The fixed hood of a clean-room cabinet is a 1.9 aluminium skin, about 3.5 kg with its end plate, and two of this part, one near each end, carry it from the frame and hold its shape. From the skin's lower front corner, the outside rises 52 upright, then leans back 16 degrees to a height of 585, rounds a crown of R80 and runs level to 308 back; a return 22 deep turns in at the bottom. Behind each stands a 25 square post, leaning alike, with M5 threads at (303, 77) and (395, 397), back and up. A cross rail fills 312 to 338 back, above 560. Besides the weight, expect a person's lean. 120 a year.

The load lies in the plane of the hood's profile, so a flat plate set on edge carries it directly and needs no folds. I cut it by laser from 4.76 aluminium 5052, which welds to the skin.

Its front and top edges follow the skin's inner face, crown included, so the plate also sets the shape while the hood is welded. At the bottom it stands on the skin's return. Toward the rear it widens to lie flat against the post's side, 12 past the post's middle, with two 5.5 holes 320 apart in height; that spacing resists tipping when someone leans on the front. Above a height of about 490 the plate steps forward to 308, which clears the cross rail by nearly 5. It is painted with the welded hood.

The model, in OpenSCAD:

```openscad
// Hood rib. Reaches back to a raker, the sloping post that carries the hood by it.
// y runs back from the cabinet's front and z up from the floor: the skin's lower front corner lies at y 25, z 983.

$fn = 192;

SHEET = 1.52;
SKIN = 1.9;
PLATE_5 = 4.76;
CLEAR_5 = 5.5;
HEIGHT = 1570;
BAND_Z1 = 980;
SLOPE = 16;  // of hood and raker, from upright
LEAN = tan(SLOPE);
LIGHT = 25;
WAIST_Z1 = BAND_Z1 - SHEET;
TOP_Z1 = HEIGHT - SHEET;
TOP_Z0 = TOP_Z1 - LIGHT;
RAKER_Y = 305;  // the raker's middle at WAIST_Z1
RIB_SCREWS_Z = [1060, 1380];
DOOR_Y = 25;
DOOR_BACK_Y = 165;
DOOR_Z0 = BAND_Z1 + 3;
KNEE_Z = 1035;
CROWN = 80;
DOOR_TOP = HEIGHT - 2;
DOOR_RETURN = 22;

function unit(v) = v / norm(v);
function spot(p) = [p[0], p[1]];

// The points of a corner at here, rounded by an arc of radius r.
function corner(before, here, after, r) =
    r == 0 ? [here] :
    let (
        back = unit(before - here),
        on = unit(after - here),
        half = acos(back * on) / 2,
        centre = here + unit(back + on) * r / sin(half),
        start = here + back * r / tan(half) - centre,
        a = atan2(start[1], start[0]),
        sweep = (180 - 2 * half) * sign(cross(-back, on)),
        steps = ceil($fn * abs(sweep) / 360)
    )
    [for (i = [0 : steps]) centre + r * [cos(a + sweep * i / steps), sin(a + sweep * i / steps)]];

// A face through corners [u, v], or [u, v, radius] where they are rounded.
module outline(points) {
    n = len(points);
    polygon([
        for (k = [0 : n - 1])
            each corner(
                spot(points[(k + n - 1) % n]),
                spot(points[k]),
                spot(points[(k + 1) % n]),
                len(points[k]) > 2 ? points[k][2] : 0
            )
    ]);
}

// The inner side of a bent sheet. The metal lies left of the path, and all bends turn left;
// a third number is a bend's inside radius, else one thickness.
function sheet_inside(points, thickness) =
    let (
        last = len(points) - 1,
        lefts = [
            for (k = [0 : last - 1])
                unit([points[k][1] - points[k + 1][1], points[k + 1][0] - points[k][0]])
        ]
    )
    [
        for (k = [0 : last])
            let (
                before = lefts[max(k - 1, 0)],
                after = lefts[min(k, last - 1)],
                there = spot(points[k]) + (before + after) * thickness / (1 + before * after),
                inside = len(points[k]) > 2 ? points[k][2] : thickness
            )
            [there[0], there[1], k == 0 || k == last ? 0 : inside]
    ];

function raker_y(z) = RAKER_Y + (z - WAIST_Z1) * LEAN;

function front_y(z) = DOOR_Y + (z - KNEE_Z) * LEAN;

// The hood's rear edge.
function back_y(z) = DOOR_BACK_Y + (z - DOOR_Z0) * LEAN;

door_path = [
    [back_y(DOOR_TOP), DOOR_TOP],
    [front_y(DOOR_TOP), DOOR_TOP, CROWN - SKIN],
    [DOOR_Y, KNEE_Z],
    [DOOR_Y, DOOR_Z0],
    [DOOR_Y + DOOR_RETURN, DOOR_Z0]
];

low = DOOR_Z0 + SKIN;
high = TOP_Z0 - 70;

module rib() {
    door_side = sheet_inside(door_path, SKIN);
    rotate([90, 0, 90])
        linear_extrude(PLATE_5)
            difference() {
                outline([
                    for (k = [0 : len(door_side) - 2]) door_side[k],
                    [raker_y(low) + 12, low, 3],
                    [raker_y(high) + 12, high, 3],
                    [back_y(DOOR_TOP), high, 6]
                ]);
                for (z = RIB_SCREWS_Z)
                    translate([raker_y(z), z])
                        circle(d = CLEAR_5);
            }
}

rib();
```
